Turning a regulator's knob drives a screw against a coil spring. A part is needed between the two, so that the turning tip pushes squarely on the spring.

- Datum: the spring's upper end. The spring is 19 mm inside and 29 mm outside.
- The screw's steel tip is 5.9 mm in diameter, with a 4.7 mm flat at its end. It reaches 1.5 mm below the datum.
- A 13 mm collar on the screw sits 4 mm above the datum and must not touch the part.
- The spring room is a 31 mm bore.
- The load rises to 1,070 N over 8 mm of travel, while the tip turns under it.
- The screw can also back off by 1.5 mm and must find its place again.
- Surroundings: air, −10 to 71 °C, outside the gas.
- Annual quantity: 1,200.

The steel tip turns on this part under full load, so I chose brass C360, which doesn't gall against steel and turns quickly from bar.

A 29 mm flange, 3.5 mm thick, covers the spring's end and clears the bore by 1 mm all round. An 18.5 mm spigot reaches 4 mm into the spring and centres it.

The tip sits in a 6 mm dimple, 5 mm deep. Its floor is 1.5 mm below the spring's end, so the push acts from inside the spring and a tilted button tends to right itself. A push from above would tip it further. When the screw backs off 1.5 mm, 3.5 mm of tip is still in the dimple.

At the highest setting the tip presses with 1,070 / 17.3 = 62 MPa. Under the dimple 2.5 mm of brass remains, sheared round the tip's flat at 1,070 / 37 = 29 MPa.

The part in FreeCAD (millimetres):

```python
"""Spring button."""

import FreeCAD as App
import Part
from FreeCAD import Vector

SPIGOT = 18.5
SPIGOT_LONG = 4
BUTTON, BUTTON_THICK, DIMPLE, DIMPLE_DEEP = 29, 3.5, 6, 5


def rod(d, z0, z1):
    return Part.makeCylinder(d / 2, z1 - z0, Vector(0, 0, z0))


def rounds(piece, *circles):
    """The round edges on the axis that are given as (diameter, height)."""
    edges = [e for e in piece.Edges if isinstance(e.Curve, Part.Circle)]
    return [e for e in edges if any(abs(2 * e.Curve.Radius - d) < 1e-3 and (e.Curve.Center - Vector(0, 0, z)).Length < 1e-3 for d, z in circles)]


def bevel(piece, size, *circles):
    return piece.makeChamfer(size, rounds(piece, *circles))


button = rod(BUTTON, 0, BUTTON_THICK)
button = button.fuse(rod(SPIGOT, -SPIGOT_LONG, 0)).removeSplitter()
button = button.cut(rod(DIMPLE, BUTTON_THICK - DIMPLE_DEEP, BUTTON_THICK))
button = bevel(button, 0.5, (BUTTON, BUTTON_THICK), (SPIGOT, -SPIGOT_LONG))

result = button
Part.show(result)
```
